- In a robot arm this pulley stands still while the arm turns ±82° round it, so that a belt drives the elbow.
- Datum: shoulder axis, and the gear's output face on which the arm sits (z 0).
- Belt: 5GT, 15 mm wide, from z 14; 56 teeth. Peak pull 760 N, or 34 N m.
- A bearing in the arm, 25 x 37 x 7 mm at z 5.5 to 12.5, centres the pulley and takes the pull.
- A fixed 18 mm post passes through. A slit 1:5 taper bush locks the pulley to it: 22.4 mm across at z 25, 10.5 mm deep with 1 mm more to draw in, and six M3 screws on a 30 mm circle.
- Eight M3 cap screws on a 54 mm circle, below z 7.5, hold the arm to the gear and must be reached with the pulley in place.
- A 4 mm timing pin passes 31.5 mm from the axis, on the side away from the elbow and midway between two of the gear screws.
- Free radius: 46.5 mm. 400 yearly.

Bearing seat, cone and teeth must share one axis, so the part is turned from a slug. The teeth, recess and holes are milled before the bearing journal gets its last cut. I choose 7075 because the teeth are cut in the part itself and the rim is thin: 3 mm remains under each tooth gap.

The 25 mm journal stands below the teeth and fills the bearing. Above it a 6 mm web joins a 37 mm hub, which has the cone and six blind M3 threads, to the rim. The bore below the cone is 18.5 mm, so the post touches only the bush.

Eight windows of 16 mm in the web lie over the gear screws. Through them the arm can be bolted on or taken off with its belt drive complete. A 4 mm hole in the web takes the timing pin.

One flange, 1 mm thick, stands under the belt. The top is open, so the belt can be laid on from above.

CAD program (FreeCAD, mm):

```python
"""Shoulder pulley."""

import FreeCAD as App
import Part
from FreeCAD import Vector
from math import acos, cos, degrees, hypot, pi, radians, sin, tan


def polar(radius, angle):
    return Vector(radius * cos(radians(angle)), radius * sin(radians(angle)), 0)


def ring(circle, count, start=0):
    return [polar(circle / 2, start + 360 * k / count) for k in range(count)]


PITCH = {2: 0.4, 2.5: 0.45, 3: 0.5, 4: 0.7, 5: 0.8, 6: 1, 12: 1.75}
TAP_DRILL = {2: 1.6, 2.5: 2.05, 3: 2.5, 4: 3.3, 5: 4.2, 6: 5, 12: 10.2}
DRILL_POINT = 140
LEAD_IN = 0.4
GT_5 = dict(pitch=5, line=0.57, back=1.88)
GAP_R, GAP_DEPTH, GAP_TIP_R = 1.5, 1.93, 0.5  # 5GT
GEAR_17 = dict(output=64, pilot=45, output_circle=54, flange=80, flange_circle=74, drop=10, flange_t=15, cover=62, cover_t=4, shaft=25, bore=19, length=47, screw=3)
GEAR_SCREWS = 8
POST_D = 18
ARM_BOSS_T = 12.5
SHOULDER_TEETH = 56
UPPER_BELT_W = 15
PULLEY_BEARING, PULLEY_WEB, PULLEY_RIM_R = (25, 37, 7), (13, 19), 39  # 6805
PULLEY_WINDOW_D, RIGGING_HOLE = 16, (-31.5, 0)
PULLEY_HUB_D = 37
PULLEY_HUB_TOP = 25
TAPER = 1 / 5
TAPER_D = 22.4
TAPER_L = 10.5
TAPER_DRAW = 1
TAPER_SCREWS = ring(30, 6, 30)


def chamfered(profile):
    """The corners (r, z) of a turned profile; a third number chamfers that corner."""
    out = []
    for before, here, after in zip(profile[-1:] + profile[:-1], profile, profile[1:] + profile[:1]):
        if len(here) == 2:
            out.append(here)
        for other in (before, after) if len(here) == 3 else ():
            share = here[2] / hypot(other[0] - here[0], other[1] - here[1])
            out.append((here[0] + share * (other[0] - here[0]), here[1] + share * (other[1] - here[1])))
    return out


def turned(profile):
    points = [Vector(r, 0, z) for r, z in chamfered(profile)]
    face = Part.Face(Part.makePolygon(points + points[:1]))
    return face.revolve(Vector(0, 0, 0), Vector(0, 0, 1), 360)


def drill_end(d, depth):
    return (d / 2, depth), (0, depth + d / 2 / tan(radians(DRILL_POINT / 2)))


def plain_hole(d, depth):
    return Part.makeCylinder(d / 2, depth, Vector(0, 0, -depth))


def blind_thread(size, depth):
    steps = [(0, 0), (size / 2, 0), (size / 2, depth), (TAP_DRILL[size] / 2, depth), *drill_end(TAP_DRILL[size], depth + 2 * PITCH[size])]
    return turned([(r, -z) for r, z in steps])


def dowel_hole(size, depth):
    return plain_hole(size + 0.02, depth)


def down(points, z):
    """Places on a face that looks up."""
    return [Vector(p.x, p.y, z) for p in points]


def tip_radius(teeth, belt=GT_5):
    return teeth * belt["pitch"] / (2 * pi) - belt["line"]


def tooth_gap(teeth):
    """Of a 5GT gap on +x: the x of its root arc's centre, and the angle at which the tip radii beside it have theirs."""
    root, tip = tip_radius(teeth) - GAP_DEPTH + GAP_R, tip_radius(teeth) - GAP_TIP_R
    return root, degrees(acos((root ** 2 + tip ** 2 - (GAP_R + GAP_TIP_R) ** 2) / (2 * root * tip)))


def toothed(teeth, z0, z1):
    """The belt's toothed section, as a solid bar."""
    tip, (root, half), pitch = tip_radius(teeth), tooth_gap(teeth), 360 / teeth
    edges = []
    for angle in (k * pitch for k in range(teeth)):
        centre = polar(root, angle)
        lands, flanks, crests = [], [], []
        for side in (-1, 1):
            tip_centre = polar(tip - GAP_TIP_R, angle + side * half)
            land = polar(tip, angle + side * half)
            flank = centre + (tip_centre - centre) * (GAP_R / (GAP_R + GAP_TIP_R))
            middle = (land - tip_centre) + (flank - tip_centre)
            lands.append(land)
            flanks.append(flank)
            crests.append(tip_centre + middle * (GAP_TIP_R / middle.Length))
        edges += [
            Part.Arc(lands[0], crests[0], flanks[0]).toShape(),
            Part.Arc(flanks[0], polar(root - GAP_R, angle), flanks[1]).toShape(),
            Part.Arc(flanks[1], crests[1], lands[1]).toShape(),
            Part.Arc(lands[1], polar(tip, angle + pitch / 2), polar(tip, angle + pitch - half)).toShape(),
        ]
    bar = Part.Face(Part.Wire(edges)).extrude(Vector(0, 0, z1 - z0))
    return bar.translated(Vector(0, 0, z0))


def gear_screws(gear, which):
    return ring(gear[which + "_circle"], GEAR_SCREWS, 180 / GEAR_SCREWS)


def on_taper(depth):
    """The cone's (r, z) at a depth below the hub's top."""
    return (TAPER_D - TAPER * depth) / 2, PULLEY_HUB_TOP - depth


PULLEY_BEARING_Z, PULLEY_TOP, PULLEY_BORE_R = ARM_BOSS_T - PULLEY_BEARING[2], PULLEY_WEB[0] + 1 + UPPER_BELT_W, POST_D / 2 + 0.25
PULLEY_FLANGE_R = tip_radius(SHOULDER_TEETH) + 2
SHOULDER_PULLEY = [
    on_taper(0),
    on_taper(TAPER_L + TAPER_DRAW),
    (PULLEY_BORE_R, PULLEY_HUB_TOP - TAPER_L - TAPER_DRAW),
    (PULLEY_BORE_R, PULLEY_BEARING_Z, LEAD_IN),
    (PULLEY_BEARING[0] / 2, PULLEY_BEARING_Z, LEAD_IN),
    (PULLEY_BEARING[0] / 2, ARM_BOSS_T),
    (PULLEY_BEARING[0] / 2 + 1.5, ARM_BOSS_T),
    (PULLEY_BEARING[0] / 2 + 1.5, PULLEY_WEB[0]),
    (PULLEY_FLANGE_R, PULLEY_WEB[0]),
    (PULLEY_FLANGE_R, PULLEY_TOP),
    (PULLEY_RIM_R, PULLEY_TOP, LEAD_IN),
    (PULLEY_RIM_R, PULLEY_WEB[1]),
    (PULLEY_HUB_D / 2, PULLEY_WEB[1]),
    (PULLEY_HUB_D / 2, PULLEY_HUB_TOP),
]


def make_shoulder_pulley():
    """It stays in the arm, on a bearing of its own: the arm is screwed to its gear through the windows, and timed by a 4 mm pin that goes through the web into a blind hole in the arm, with the elbow folded."""
    web = PULLEY_WEB[1] - PULLEY_WEB[0]
    part = turned(SHOULDER_PULLEY)

    # the belt's teeth, above the flange
    z0 = PULLEY_TOP - UPPER_BELT_W
    gaps = Part.makeCylinder(PULLEY_FLANGE_R + 1, UPPER_BELT_W, Vector(0, 0, z0))
    part = part.cut(gaps.cut(toothed(SHOULDER_TEETH, z0, PULLEY_TOP)))

    window = plain_hole(PULLEY_WINDOW_D, web)
    thread = blind_thread(3, 9.5)
    holes = [window.translated(p) for p in down(gear_screws(GEAR_17, "output"), PULLEY_WEB[1])]
    holes += [thread.translated(p) for p in down(TAPER_SCREWS, PULLEY_HUB_TOP)]
    holes.append(dowel_hole(4, web).translated(Vector(*RIGGING_HOLE, PULLEY_WEB[1])))
    return part.cut(holes).removeSplitter()


result = make_shoulder_pulley()
Part.show(result)
```
